- A 9 g solar toy needs a cover over its panel that lets the sun through and forms the upper half of an ant's abdomen.
- Positions in mm from the table under the tail: y forward, z up.
- It sits on the lower shell at z = 15, on an egg-shaped rim 27.6 long and 22.2 wide, widest at y 16.5.
- The lower shell has two pins of 1.3 on the centre line: at y 2.4, up to z 17, and at y 25, up to z 18.2. A rib 1.6 wide and 1.2 high runs forward from y 24.8.
- The panel's cells cover y 7.3 to 22.7, 10.4 wide; its resin peaks at z 17. Its board and resin reach from y 3.1 to 25 and 9 to each side, with a notch of radius 2.1 round each pin.
- The next shell starts at y 27.9.
- The pack allows z 30.
- It falls from tables, and sits in the sun at 55 °C.
- 300,000 a year.

Light and falls together point to clear polycarbonate, injection moulded in a polished tool; acrylic is as clear but cracks more easily. The wall is 1.5 mm and the top reaches z = 26, well over the resin and inside the pack. Beside the ends of the posts' bores the skin thins to 0.8 mm at the rear and 0.6 mm at the front: small spots, which the posts around them feed and stiffen.

Two posts of 3.6 mm take the pins in 1.5 mm bores, with cement. They stand at the ends of the egg, so neither covers a cell. A slot in the front post and the collar clears the lower shell's rib by 0.1 mm.

The rim lies 0.2 mm above the egg's axis, so the outside already leans inward there and leaves the tool freely. At the front a short collar ends 0.6 mm before the next shell. The gate sits on its end face, away from the light's path, and the gap hides the clipped stub.

The model, in FreeCAD:

```python
"""Dome."""

import math

import FreeCAD as App
import Part
from FreeCAD import Vector

SEAM = 15  # one level seam runs through head, thorax, waist and abdomen
WALL = 1.5  # of all shells
DRAFT = 1
CEMENT = 0.2  # play of a cemented seat
LEAD_IN = 0.3
ROOT_R = 0.4  # where posts, pillars and bosses meet a wall
SOCKET_D = 1.5
POST_D = 3.6
SOCKET_RELIEF = 0.2  # room under a pin's tip
GATE_STUB, STUB_PLAY = 0.5, 0.1  # the most that a clipped gate stands proud, and the room beyond it
EGG = [(-0.4, 0), (0.3, 1.8), (2.5, 4.6), (6, 7.6), (11, 10.2), (16.5, 11.1), (21.5, 10.4), (25, 7.8), (26.7, 3.9), (27.2, 0)]
EGG_R = max(radius for y, radius in EGG)
EGG_SINK = 0.2  # each half stops this short of the egg's axis, which drafts its rim
POSTS_Y, POST_BORES = (2.4, 25), (2, 4.6)  # where the posts stand, and how high they are cored
COLLAR_R = 2.1  # the dome's clear stub toward the waist
WAIST = [(27.9, 2.1), (28.6, 2.5), (29.3, 3.3), (29.9, 3.5), (30.5, 3.2), (31.1, 2.3), (32, 1.9), (33.4, 2.2), (34.7, 1.9), (36, 1.6), (37.7, 1.5), (38.5, 1.5)]
WAIST_GAP = GATE_STUB + STUB_PLAY  # between the dome's collar and the back, whose gates stand side by side in it
SPINE_W, SPINE_HEIGHT, SPINE_Y = 1.6, 1.2, (25.6, 29.9)  # a rib on the belly bridges the joint from the dome's front post into the next shell
UP = Vector(0, 0, 1)


def spline(points):
    """A smooth cubic through the points, by chord length, that leaves along +x and arrives along -x at unit speed."""
    last = len(points) - 1
    spans = [(b - a).Length for a, b in zip(points, points[1:])]
    slopes = [Vector(1, 0, 0)] + [Vector() for _ in range(last - 1)] + [Vector(-1, 0, 0)]
    for _ in range(60):  # each sweep at least halves the error
        for i in range(1, last):
            before, after = spans[i - 1], spans[i]
            pull = (points[i] - points[i - 1]) * (3 * after / before) + (points[i + 1] - points[i]) * (3 * before / after)
            slopes[i] = (pull - slopes[i - 1] * after - slopes[i + 1] * before) * (0.5 / (before + after))
    poles = [points[0], points[0] + slopes[0] * (spans[0] / 3)]
    for i in range(1, last):
        a = points[i] + slopes[i] * (spans[i] / 3)
        b = points[i + 1] - slopes[i + 1] * (spans[i] / 3)
        poles.append(a - (b - a) * (spans[i - 1] / spans[i]))
    poles += [points[last] - slopes[last] * (spans[-1] / 3), points[last]]
    knots = [0.0]
    for span in spans:
        knots.append(knots[-1] + span)
    curve = Part.BSplineCurve()
    curve.buildFromPolesMultsKnots(poles, [4] + [1] * (last - 1) + [4], knots, False, 3)
    return curve


def side_line(half, inset=0.0, count=16):
    """Even points along the right half of a rounded outline, moved inward by inset."""
    curve = spline([Vector(x, y, 0) for x, y in half])
    edge = curve.toShape()
    length = curve.length()
    params = [curve.FirstParameter]
    params += [curve.parameterAtDistance(length * k / count, curve.FirstParameter) for k in range(1, count)]
    params.append(curve.LastParameter)
    return [edge.valueAt(u) + Vector(0, 0, inset).cross(edge.tangentAt(u)) for u in params]


def egg(wall, z):
    """The abdomen's egg less a wall, with its axis at height z."""
    line = side_line([(r, y) for y, r in EGG], wall, 24)
    outline = Part.Wire([spline(line).toShape(), Part.LineSegment(line[-1], line[0]).toShape()])
    solid = Part.Face(outline).revolve(Vector(), Vector(0, 1, 0), 360)
    return solid.rotated(Vector(), Vector(0, 1, 0), 90).translated(Vector(0, 0, z))


def socket(diameter, length, y):
    """The bore for one of the lower shell's pins, with a chamfered mouth."""
    radius = diameter / 2
    foot = Vector(0, y, SEAM)
    bore = Part.makeCylinder(radius, length + SOCKET_RELIEF, foot)
    mouth = Part.makeCone(radius + LEAD_IN / 2, radius, LEAD_IN / 2, foot)
    return bore.fuse(mouth).removeSplitter()


def posts():
    """The two posts of the abdomen, each tied to the wall at its end."""
    low = POST_D / 2
    high = low + EGG_R * math.tan(math.radians(DRAFT))
    top = SEAM + EGG_R
    shapes = []
    for y, way in zip(POSTS_Y, (-1, 1)):
        cap = Part.makeCone(low, high, EGG_R, Vector(0, y, SEAM), UP, 180)
        if way > 0:
            cap = cap.rotated(Vector(0, y, SEAM), UP, 180)
        section = Part.makePolygon([
            Vector(-low, y, SEAM), Vector(low, y, SEAM), Vector(high, y, top), Vector(-high, y, top), Vector(-low, y, SEAM)
        ])
        tie = Part.Face(section).extrude(Vector(0, way * POST_D, 0))
        shapes.append(cap.fuse(tie).removeSplitter())
    return shapes


def spine(grow=0.0):
    """The belly's rib across the joint of dome and back; grown, it is its room in both."""
    r = SPINE_W / 2 + grow
    y0, y1 = SPINE_Y
    height = SPINE_HEIGHT + grow
    plan = Part.Wire([
        Part.LineSegment(Vector(r, y0, SEAM), Vector(r, y1, SEAM)).toShape(),
        Part.Arc(Vector(r, y1, SEAM), Vector(0, y1 + r, SEAM), Vector(-r, y1, SEAM)).toShape(),
        Part.LineSegment(Vector(-r, y1, SEAM), Vector(-r, y0, SEAM)).toShape(),
        Part.Arc(Vector(-r, y0, SEAM), Vector(0, y0 - r, SEAM), Vector(r, y0, SEAM)).toShape(),
    ])
    rib = Part.Face(plan).extrude(Vector(0, 0, height))
    return rib.makeChamfer(LEAD_IN, [e for e in rib.Edges if e.CenterOfMass.z > SEAM + height - 0.01])


def roots(room):
    """The edges where what stands in a room above the seam meets its vault."""
    return [e for e in room.Edges if isinstance(e.Curve, Part.BSplineCurve) and e.CenterOfMass.z > SEAM + ROOT_R]


above = Part.makeBox(60, 60, 30, Vector(-30, -15, SEAM))

room = egg(WALL, SEAM - EGG_SINK).common(above)
for post in posts():
    room = room.cut(post)
room = room.removeSplitter()
room = room.makeFillet(ROOT_R, roots(room))

collar = Part.makeCylinder(COLLAR_R, WALL, Vector(0, WAIST[0][0] - WAIST_GAP - WALL, SEAM - EGG_SINK / 2), Vector(0, 1, 0))
dome = egg(0, SEAM - EGG_SINK).fuse(collar).common(above)
dome = dome.cut(room)
for y, depth in zip(POSTS_Y, POST_BORES):
    dome = dome.cut(socket(SOCKET_D, depth, y))
dome = dome.cut(spine(CEMENT / 2))

result = dome.removeSplitter()
Part.show(result)
```
